The front of a servo drive has a recess 62 × 39 mm and 0.8 mm deep, with 2 mm corners, that needs a dark facing round its display and keys. From the recess's centre, a 41 × 17 mm display window with 0.6 mm corners sits 5 mm up, and four keys of 8.6 × 6.6 mm stand 10 mm down at 10.4 mm pitch, moving in 9.1 × 7.1 mm holes with 1.4 mm corners. Fingers press and wipe it daily inside a cabinet; 5,000 a year.

Polyester film of 0.5 mm with adhesive on its back lies 0.3 mm below the drive's face, so its edges aren't picked up when someone wipes across it. It measures 61.4 × 38.4 mm, which leaves 0.3 mm all round in the recess.

The window's opening is 0.2 mm larger than the window on every side, so the two can be stuck down separately. The key openings repeat the holes behind them, so a film stuck on centre clears each key by 0.25 mm.

That leaves webs of only 10.4 − 9.1 = 1.3 mm between the keys. They are too fine for our steel-rule dies, so this piece is laser cut.

The model, in build123d:

```python
"""Overlay."""

from build123d import *

DRIVE_W = 72
PANEL_W = 62
PANEL_H = 39
PANEL_Z = 221.5
OVERLAY_T = 0.5
WINDOW_W, WINDOW_H, WINDOW_R, WINDOW_Z = 41, 17, 0.6, 226.5
BUTTON_W = 8.6
BUTTON_H = 6.6
BUTTON_PITCH = 10.4
BUTTON_Z = 211.5
BUTTON_PLAY = 0.25
OVERLAY, WINDOW_HOLE = (PANEL_W - 0.6, PANEL_H - 0.6, 1.8), (WINDOW_W + 0.4, WINDOW_H + 0.4, WINDOW_R)  # width, height, corner
BUTTON_HOLE = (BUTTON_W + 2 * BUTTON_PLAY, BUTTON_H + 2 * BUTTON_PLAY, 1.4)
CUT = Mode.SUBTRACT
BUTTONS_X = [DRIVE_W / 2 + (k - 1.5) * BUTTON_PITCH for k in range(4)]

with BuildPart() as overlay:
    with BuildSketch():
        RectangleRounded(*OVERLAY)
        with Locations((0, WINDOW_Z - PANEL_Z)):
            RectangleRounded(*WINDOW_HOLE, mode=CUT)
        with Locations(*[(x - DRIVE_W / 2, BUTTON_Z - PANEL_Z) for x in BUTTONS_X]):
            RectangleRounded(*BUTTON_HOLE, mode=CUT)
    extrude(amount=OVERLAY_T)

result = overlay.part
```
